Design the foot of a suction pool cleaner. It stands on the pool floor, lets in 3.8 to 4.5 m³/h of water with grit up to 6 mm, and carries the body above.

Datum: floor level and the foot's vertical axis, x forward.
- The body ends in a flat flange, 37.2 to 40.6 mm high, with corners at (-54, ±23), (-19, ±59), (27, ±59) and (72, ±35). Its mouth, about 93 x 78 mm, must stay open.
- A soft disc turns round the foot. Its hub ring is 103.2 mm inside and 136 mm outside, and lies 9 to 12.2 mm high. It must not lift off or bind.

Suction presses the foot down with about 40 N while it slides over rough plaster. Leaves that ride over the disc should get in too, and the cleaner must not pin itself down. Owners replace this piece by hand. 30,000 a year, for chlorinated water and sun.

Wear and hand fitting both ask for a soft, tough material, so this is injection moulded TPU. A lip overlaps the body's flange by 5 mm all round and snaps over it without tools.

The disc runs round a 102 mm neck, in a groove from 8.7 to 12.5 mm high, which leaves 0.3 mm above and below the ring. The 124 mm sole holds it from below; two lugs, reaching about 65 mm to each side, hold it from above. Two slides in the mould form this waist.

Seven slots through the sole are 7 mm high, so 6 mm grit passes; one 44 mm wide faces forward. What remains is about 2,000 mm² of solid tread, which 40 N loads to 0.02 MPa. The thick tread gives stock for wear but cools slowly in the mould. The slots get lower as it wears, so only 1 mm of it is of use: then they are down to 6 mm, grit begins to jam, and the foot is due for replacement.

Two openings in the back of the neck, about 23 x 6 mm at their tightest, take leaves from above the disc. They also keep feeding water when the sole seals, which eases the suction.

CAD program (build123d, mm):

```python
"""Foot."""

import math
from build123d import *

play = 0.3
disc_hub_z = (9, 12.2)
rim_outside = [(-60, 26), (-21, 65), (30, 65), (59, 51), (59.5, 45), (77, 36)]
rim_inside = [(-49, 21), (-17, 54), (26, 54), (67, 32)]
rim_z, lip_overlap = (34.6, 43.2), 5
neck_r, neck_bore_r = 51, 48.8
sole_r, tread_r = 62, 60
lug_x, lug_w, lug_y = 12, 17, 65
sole_slots, sole_slot_w, sole_slot_h, front_slot_w = (70, 114, 158), 14, 7, 44  # 7 high, so that 6 mm grit passes
intake_w, intake_z = 24, (21, 28)
flange_z = (37.2, 40.6)


def inset_points(points, inset):
    """The corners of a closed line, moved inward."""
    ring = [Vector(*p) for p in points]
    turn = math.copysign(1, sum(a.cross(b).Z for a, b in zip(ring, ring[1:] + ring[:1])))
    moved = []
    for before, here, after in zip(ring[-1:] + ring, ring, ring[1:] + ring[:1]):
        m, n = (Vector(0, 0, turn).cross(way.normalized()) for way in (here - before, after - here))
        moved.append(here + (m + n) * (inset / (1 + m.dot(n))))
    return moved


def outline(*runs, inset=0, on=Plane.XZ):
    """A face bounded by corners (tuples) and smooth runs (lists); one run alone closes on itself."""
    runs = [run if isinstance(run, list) else [run] for run in runs]
    points = list(dict.fromkeys(p for run in runs for p in run))
    place = dict(zip(points, inset_points(points, inset)))
    edges = [Edge.make_spline([place[p] for p in run], periodic=len(runs) == 1) for run in runs if len(run) > 1]
    if len(runs) > 1:
        edges += [Edge.make_line(place[a[-1]], place[b[0]]) for a, b in zip(runs, runs[1:] + runs[:1]) if a[-1] != b[0]]
    return on * Face(Wire(edges))


def both_sides(half):
    return half + [(x, -y) for x, y in reversed(half) if y]


low, high = rim_z
groove_low, groove_high = disc_hub_z[0] - play, disc_hub_z[1] + play
with BuildPart() as foot:
    with BuildSketch(Plane.XY.offset(low)) as rim:
        Polygon(*both_sides(rim_outside)[::-1], align=None)
        fillet(rim.vertices(), 3.5)
    extrude(amount=high - low, taper=1.5)
    fillet(foot.faces().sort_by(Axis.Z)[-1].edges(), 2.8)
    fillet(foot.faces().sort_by(Axis.Z)[0].edges(), 2)
    # Neck, and the sole with its broad tread
    revolve(outline((0, 0), (tread_r, 0), (sole_r - 0.1, 3.5), (sole_r, groove_low - 0.3), (neck_r, groove_low), (neck_r, low + 1), (0, low + 1)), Axis.Z)
    # Lugs that keep the disc down
    for way in (1, -1):
        with BuildSketch(Plane.XY.offset(groove_high)):
            with Locations((lug_x, way * (lug_y + 40) / 2)):
                Rectangle(lug_w, lug_y - 40.6)
        extrude(amount=low + 1 - groove_high)
        with BuildSketch(Plane.YZ.offset(lug_x + lug_w / 2)):
            with Locations((way * (lug_y + neck_r - 2.4) / 2, (groove_high + low + 1.8) / 2)):
                RectangleRounded(11.4, low - groove_high - 2.4, 1.5)
        extrude(amount=2.2 - lug_w, taper=1, mode=Mode.SUBTRACT)
    revolve(outline((0, -1), (neck_bore_r + 0.6, -1), (neck_bore_r + 0.35, groove_low), (neck_bore_r, flange_z[0] + 1), (0, flange_z[0] + 1)), Axis.Z, mode=Mode.SUBTRACT)
    # The lip, and under it the groove for the body's flange
    extrude(outline(*both_sides(rim_inside), inset=-lip_overlap - 0.1, on=Plane.XY.offset(flange_z[0])), flange_z[1] - flange_z[0], dir=(0, 0, 1), mode=Mode.SUBTRACT)
    loft([outline(*both_sides(rim_inside), inset=-wider, on=Plane.XY.offset(z)) for z, wider in ((flange_z[1] - 1, 0), (high + 1, 0.5))], mode=Mode.SUBTRACT)
    # Slots in the sole
    for angle, w in [(0, front_slot_w), *((way * a, sole_slot_w) for a in sole_slots for way in (1, -1))]:
        slot = outline((-w / 2 - 2, -1), (w / 2 + 2, -1), (w / 2, sole_slot_h), (-w / 2, sole_slot_h), on=Plane.YZ.offset(38))
        extrude(slot.rotate(Axis.Z, angle), 28, dir=Vector(1, 0, 0).rotate(Axis.Z, angle), mode=Mode.SUBTRACT)
    # Two intakes at the back take leaves that pass over the disc, and ease the suction that would pin the cleaner down
    with BuildSketch(Plane.YZ.offset(-sole_r)):
        with Locations(*[(way * (intake_w / 2 + 2.5), sum(intake_z) / 2) for way in (1, -1)]):
            RectangleRounded(intake_w, intake_z[1] - intake_z[0], 1.5)
    extrude(amount=24, taper=1.5, mode=Mode.SUBTRACT)

result = foot.part
```
